A payload tray hangs from two parallel 10 mm rails under a drone, and one of these pieces joins it to each rail. Taking the rail's axis as datum, the tray's top face is 10.5 mm below, and an M2.5 bolt comes up through the tray 10 mm to the outer side. The user loosens the piece, slides the tray along by hand without its jamming, and tightens it again so that it stays put in flight. Each carries half of a 10 N load. At the rear end of the travel a hub plate passes 10 mm above the axis. The rails are thin-walled and mustn't be scored. With two per craft, 4,000 are needed each year.

One moulding can be both slider and grip if it is a slit collar. PA6-GF30 is stiff enough to clamp, springs open again and is kinder to the rail than metal; 4,000 a year justify a small mould.

The bore is 10.2 mm, 0.2 mm over the rail. The collar body is 8 mm thick, but thin sleeves lengthen the bore to 16 mm, so the clearance lets it tilt only about 0.7°, half of what the body alone would allow. A 2.2 mm slit on the inner side is closed by an M2.5 pinch screw 10 mm from the axis. On the outer side a foot reaches down to the tray and takes its bolt, so tightening one screw doesn't disturb the other. The top stays 7.5 mm above the axis, under the hub plate. The mould parts across the bore, and one slide cores both screw holes.

The part in FreeCAD (millimetres):

```python
"""Rail clamp. Slit collar about the rail's axis z: pinch screw at -x, tray bolt at +x."""

import FreeCAD as App
import Part
from FreeCAD import Vector
from math import radians, sqrt, tan

small_hole = 2.7
seat_draft = 0.6
lead_in = 0.4
rail_d = 10
tray_drop = 10.5
clamp_r, clamp_thick = 7.5, 8
guide_r, guide_length = 6.6, 16  # a sleeve at each face, so that the tray doesn't cock on the rails
clamp_screw_x, clamp_lug, clamp_corner = 10, (27, 7), 0.6
clamp_play, clamp_slit = 0.2, 2.2
clamp_heel, clamp_core_at, clamp_core_d = 1, (4.8, -7.2), 3.4

slope = tan(radians(seat_draft))


def rims(shape, d):
    """The round edges of that diameter."""
    return [e for e in shape.Edges if isinstance(e.Curve, Part.Circle) and abs(2 * e.Curve.Radius - d) < 0.01]


def rounded_rectangle(x0, y0, x1, y1, r, z):
    """A closed wire at height z, between two opposite corners."""
    k = r * (1 - sqrt(0.5))

    def line(xa, ya, xb, yb):
        return Part.LineSegment(Vector(xa, ya, z), Vector(xb, yb, z)).toShape()

    def arc(xa, ya, xm, ym, xb, yb):
        return Part.Arc(Vector(xa, ya, z), Vector(xm, ym, z), Vector(xb, yb, z)).toShape()

    return Part.Wire([
        line(x0 + r, y0, x1 - r, y0),
        arc(x1 - r, y0, x1 - k, y0 + k, x1, y0 + r),
        line(x1, y0 + r, x1, y1 - r),
        arc(x1, y1 - r, x1 - k, y1 - k, x1 - r, y1),
        line(x1 - r, y1, x0 + r, y1),
        arc(x0 + r, y1, x0 + k, y1 - k, x0, y1 - r),
        line(x0, y1 - r, x0, y0 + r),
        arc(x0, y0 + r, x0 + k, y0 + k, x0 + r, y0),
    ])


def drafted_block(x0, y0, x1, y1, height):
    """A block with rounded corners, true to size at z = 0 and narrowing toward its top."""
    t = height * slope
    return Part.makeLoft([
        rounded_rectangle(x0, y0, x1, y1, clamp_corner, 0),
        rounded_rectangle(x0 + t, y0 + t, x1 - t, y1 - t, clamp_corner - t, height),
    ], True, True)


def drafted_disc(r, height):
    """A disc, true to size at z = 0 and narrowing toward its top."""
    return Part.makeCone(r, r - height * slope, height)


def tapered_hole(x, low, high):
    """A cored bolt hole along y, at its clearance size on the clamp's foot."""
    radii = [small_hole / 2 + (y + tray_drop) * slope for y in (low, high)]
    return Part.makeCone(*radii, high - low, Vector(x, low, 0), Vector(0, 1, 0))


half = clamp_thick / 2
end = guide_length / 2
lug_x, lug_y = clamp_lug[0] / 2, clamp_lug[1] / 2

# the upper half; the inner end of the pinch lug lies within the collar
collar = drafted_disc(clamp_r, half)
pinch_lug = drafted_block(-lug_x, -lug_y, -clamp_r / 2, lug_y, half)
tray_foot = drafted_block(-clamp_heel, -tray_drop, lug_x, lug_y, half)
guide = drafted_disc(guide_r, end)
upper = collar.multiFuse([pinch_lug, tray_foot, guide]).removeSplitter()
clamp = upper.fuse(upper.mirror(Vector(0, 0, 0), Vector(0, 0, 1))).removeSplitter()

core = Part.makeCylinder(clamp_core_d / 2, guide_length, Vector(*clamp_core_at, -end))
bore = Part.makeCylinder((rail_d + clamp_play) / 2, guide_length, Vector(0, 0, -end))
clamp = clamp.cut(core).cut(bore)
clamp = clamp.makeChamfer(lead_in, rims(clamp, rail_d + clamp_play))

# the slit is narrowest at mid-height
wide = clamp_slit / 2
narrow = wide - end * slope
slit = Part.Face(Part.makePolygon([
    Vector(0, -wide, -end),
    Vector(0, wide, -end),
    Vector(0, narrow, 0),
    Vector(0, wide, end),
    Vector(0, -wide, end),
    Vector(0, -narrow, 0),
    Vector(0, -wide, -end),
])).extrude(Vector(-clamp_lug[0], 0, 0))
clamp = clamp.cut(slit)
for x in (clamp_screw_x, -clamp_screw_x):
    clamp = clamp.cut(tapered_hole(x, -tray_drop, clamp_r))

result = clamp.removeSplitter()
Part.show(result)
```
